The astronaut's right hand points upward and glows softly all over, from a single lamp inside. Draw it from the wrist: origin in the middle of the cuff's end face, x toward the fingers, y toward the thumb.

The arm's cuff is about 18 mm across there. Its socket is an oval, 14.0 mm along y and 12.6 mm across, 6.6 mm deep. The hand is cemented in and mustn't turn.

The lamp is 3 mm across with a 3.8 mm flange, 5.2 mm long overall, and comes with two thin leads; it goes in from the wrist before the hand is fitted.

Children pull at the hand with 90 N and push on a fingertip with 30 N. No sharp points. Keep the fingertips within 30 mm of the wrist. We build 100,000 a year.

A glowing hand has to be translucent and tough, so it is polycarbonate with an opal masterbatch that spreads the light. It is injection moulded, parted through the palm, with a core from the wrist for the inside.

The spigot is an oval of 13.8 by 12.4 mm, 4.6 mm long. The oval stops the hand from turning. It bonds over about 180 mm², so 90 N makes 0.5 MPa.

A pocket tapers from the spigot to the lamp's seat, 8 mm into the palm. The lamp's nose enters a 3.1 mm hole there, which puts the light near the roots of the fingers.

The palm thins from 16 mm at the wrist toward the fingers. The longest finger tapers from 2.9 to 2.3 mm radius and ends about 25 mm from the wrist. The thinner finger beside it is the weaker one: 2.4 mm in radius at the palm, with its tip 9 mm further out, it sees 30 × 9 / 10.8 = 25 MPa under a push of 30 N. All tips are round, and the roots are blended into the palm.

The model, in build123d:

```python
"""Right hand."""

import math
from functools import cache
from itertools import pairwise
from build123d import *

THIN = 1.4  # inner walls and ribs
DRAFT = 0.7  # degrees
PLAY = 0.2  # between mouldings that move
FIT = 0.1  # between mouldings that nest
LEAD_IN = 0.3
LED_D = 3
SPIGOT, SPIGOT_L = (13.8, 12.4), 4.6  # oval, so that the hand can't turn
PALM = {
    "right": [(0, -8.2, 8.2, 8.2), (3, -8.4, 9, 7.7), (7, -8.6, 9.2, 6.3), (11, -8.4, 8.2, 4.7), (14, -7.4, 7, 3.4), (16, -5, 4.4, 1.9), (16.7, -2.6, -0.6, 0.6)],
    "left": [(0, -8.2, 8.2, 8.2), (4, -9.4, 8.8, 7.8), (8, -10.4, 8.4, 6.8), (12, -10.4, 7.6, 5.4), (14.6, -9.2, 6.2, 3.8), (16.2, -6.6, 3.6, 1.9), (16.8, -2.6, -0.8, 0.6)],
}
FINGERS = {
    "right": [((4.5, 6), (13.2, 12.9), 3.2, 2.6, 1.5), ((11.5, -1.6), (21.9, -2.5), 2.5, 2.2, 1.5), ((11, 3.2), (23.1, 3.8), 2.9, 2.3, 1), ((10, -5.2), (16.2, -6.8), 2.4, 2.2, 1.5)],
    "left": [((7, 5.4), (15.9, 13.9), 3.2, 2.4, 1.5), ((12, 3.2), (26.4, 1.1), 3.1, 2.4, 1)],
}
KNUCKLES = [(14.8, -3.6, 2.4), (12.4, -8.4, 2.3)]  # the left hand's two curled fingers
CURL = 6  # how far they stand toward the palm's side


def disc(d, *places):
    with BuildSketch() as sketch:
        with Locations(*places or [(0, 0)]):
            Circle(d / 2)
    return sketch.sketch


def oval(width, height, *places):
    with BuildSketch() as sketch:
        with Locations(*places or [(0, 0)]):
            Ellipse(width / 2, height / 2)
    return sketch.sketch


def pad(sketch, z0, z1, taper=DRAFT, mode=Mode.ADD, on=Plane.XY):
    """Extrudes a sketch from z0 to z1 of a plane; its sides lean in by taper on the way."""
    way = math.copysign(1, z1 - z0)
    solids = extrude(sketch, amount=abs(z1 - z0), dir=(0, 0, way), mode=Mode.PRIVATE).solids()
    if taper:
        solids = [s.draft([f for f in s.faces() if f.bounding_box().size.Z > abs(z1 - z0) / 2], Plane((0, 0, 0), z_dir=(0, 0, way)), taper) for s in solids]
    add([on.offset(z0).location * s for s in solids], mode=mode)


def polar(radius, degrees, about=(0, 0)):
    return about[0] + radius * math.cos(math.radians(degrees)), about[1] + radius * math.sin(math.radians(degrees))


def faired(rows, count):
    """Rows at even steps on smooth curves through the given ones, each with its slopes."""
    steps = [math.dist(a, b) for a, b in pairwise(rows)]
    rates = [[(v - u) / h for u, v in zip(a, b)] for (a, b), h in zip(pairwise(rows), steps)]
    slopes = [[(p * k + q * h) / (h + k) for p, q in zip(a, b)] for (a, b), (h, k) in zip(pairwise(rates), pairwise(steps))]
    slopes = [[2 * r - s for r, s in zip(rates[0], slopes[0])], *slopes, [2 * r - s for r, s in zip(rates[-1], slopes[-1])]]
    for i in range(count):
        s, k = i * sum(steps) / (count - 1), 0
        while k < len(steps) - 1 and s > steps[k]:
            s, k = s - steps[k], k + 1
        t, h = s / steps[k], steps[k]
        ends = list(zip(rows[k], rows[k + 1], slopes[k], slopes[k + 1]))
        yield ([a + (b - a) * t * t * (3 - 2 * t) + h * t * (1 - t) * (p * (1 - t) - q * t) for a, b, p, q in ends],
               [(b - a) * 6 * t * (1 - t) / h + p * (1 - t) * (1 - 3 * t) + q * t * (3 * t - 2) for a, b, p, q in ends])


def full_oval(a, b, fullness, degrees):
    """A point of a superellipse with half axes a and b."""
    c, s = polar(1, degrees)
    reach = (abs(c) ** fullness + abs(s) ** fullness) ** (-1 / fullness)
    return a * c * reach, b * s * reach


def ring(points):
    """A smooth closed section through points."""
    return Wire([Edge.make_spline(points, periodic=True, parameters=list(range(len(points) + 1)))])


def finger(root, tip, r0, r1):
    """A tapered finger with round ends, from one point to another."""
    length = math.dist(root, tip)
    slant = math.degrees(math.asin((r0 - r1) / length))
    with BuildPart() as body:
        with BuildSketch(Plane.XZ):
            with BuildLine():
                base = ThreePointArc((0, -r0), polar(r0, -45), polar(r0, slant))
                end = ThreePointArc(polar(r1, slant, (0, length)), polar(r1, 45, (0, length)), (0, length + r1))
                Line(base @ 1, end @ 0)
                Line(end @ 1, base @ 0)
            make_face()
        revolve(axis=Axis.Z)
    return Plane(root, z_dir=Vector(tip) - Vector(root)).location * Rot(0, 0, 40) * body.part


LAMP_SEAT = 8  # in a hand, from the wrist


@cache
def hand_room():
    """The pocket in a hand, with the socket for its lamp."""
    a, b = (d / 2 - THIN for d in SPIGOT)
    with BuildPart() as room:
        for x, width, height in ((-SPIGOT_L - 1, a, b), (LAMP_SEAT, a - PLAY, 3.6)):
            with BuildSketch(Plane.YZ.offset(x)):
                Ellipse(width, height)
        loft()
        pad(disc(LED_D + FIT), LAMP_SEAT, LAMP_SEAT + 5, 0, on=Plane.YZ)
        pad(disc(2.2, (3.6, 0), (-3.6, 0)), LAMP_SEAT, LAMP_SEAT + 5, 0, on=Plane.YZ)
    return room.part


side = "right"

with BuildPart() as glove:
    add(Solid.make_loft([ring([(x, (low + high) / 2 + p[0], p[1]) for p in (full_oval((high - low) / 2, half, 2, k) for k in range(-90, 270, 30))])
                         for (x, low, high, half), _ in faired(PALM[side], 12)]))
    for root, tip, r0, r1, blend in FINGERS[side]:
        add(finger((*root, 0), (*tip, 0), r0, r1))
        fillet(glove.new_edges, blend)
    for x, y, r in KNUCKLES if side == "left" else ():
        add(finger((x, y, 0), (x, y, CURL), r, r - PLAY))
    pad(oval(*SPIGOT), 0, -SPIGOT_L, 0, on=Plane.YZ)
    chamfer(glove.faces().sort_by(Axis.X)[0].edges(), LEAD_IN)
    add(hand_room(), mode=Mode.SUBTRACT)

result = glove.part
```
